- Two of these sandwich a film 0.038 mm thick and form the swinging arm that carries a wing of a tiny flapping drone.
- Datum: the stroke axis, at the linkage's mid-height; x runs outboard.
- The film must bend freely up to x = 0.12 mm, and be held stiff from there on.
- From x = 0.25 to 0.47 mm the drive pushes on the arm through a spacer. That foot is 1.25 mm high.
- The wing's hinge is glued to the arm's front face between x = 0.7 and 2.2 mm. A straight edge of the hinge sets itself against the arm's underside, level, 0.11 mm below the datum.
- Below that edge the space belongs to the wing.
- Loads: a torque of 0.22 mN·m with the wing stalled; ±40° of swing at up to 475 Hz.
- 160 a year. Pieces this small can't be placed one by one.

The leaf has to be stiff right up to the film's bending line and light further out, because it swings ±40° at 475 Hz. I use 0.09 mm carbon-epoxy faced with 0.01 mm of sheet adhesive. It is laser-cut but left hanging in its sheet. The sheets are pinned together, pressed onto the film and only then cut free, so nobody places a leaf by hand.

Its inner edge is at x = 0.12 mm, where the film's free length ends. From there to x = 0.47 mm it keeps the full 1.25 mm height, to back the drive's foot.

Beyond the foot, the underside steps up to 0.11 mm below the datum and runs level to the end at x = 2.2 mm. The hinge's edge is set against that ledge, which levels the wing. The bending moment falls toward the end, so the top slopes down to a tip 0.10 mm high.

CAD program (CadQuery, mm):

```python
"""Crank leaf. Here x = 0 is the leaf's inner edge, 0.12 mm outboard of the stroke axis; y runs up from mid-height."""

import cadquery as cq

GLUE = 0.01  # a ply of sheet adhesive
LINK_T = 0.09 + GLUE
LINK_H = 1.25
STROKE_X = 7.65
GAP = 0.24
CRANK_LEAD, SHORT_LEAF_L = 0.13, 0.22  # the flexure between the drive and the foot is centred 0.13 outboard of the stroke axis
CRANK_X = STROKE_X + GAP / 2
FOOT_X = CRANK_X + CRANK_LEAD
HEEL_X = FOOT_X + SHORT_LEAF_L
# a gauge pin used in gluing passes inboard of this leaf, so no hole is cut here
ARM_X, ARM_TIP_H = 9.85, 0.1
HINGE_DROP = 0.42
LEDGE_V = 0.31
start = CRANK_X
thickness = LINK_T

heel, tip, ledge = HEEL_X - start, ARM_X - start, LEDGE_V - HINGE_DROP
layer = (
    cq.Workplane("XY")
    .polyline([
        (0, -LINK_H / 2),
        (heel, -LINK_H / 2),
        (heel, ledge),
        (tip, ledge),
        (tip, ledge + ARM_TIP_H),
        (heel, LINK_H / 2),
        (0, LINK_H / 2),
    ])
    .close()
    .extrude(thickness)
)

result = layer
```
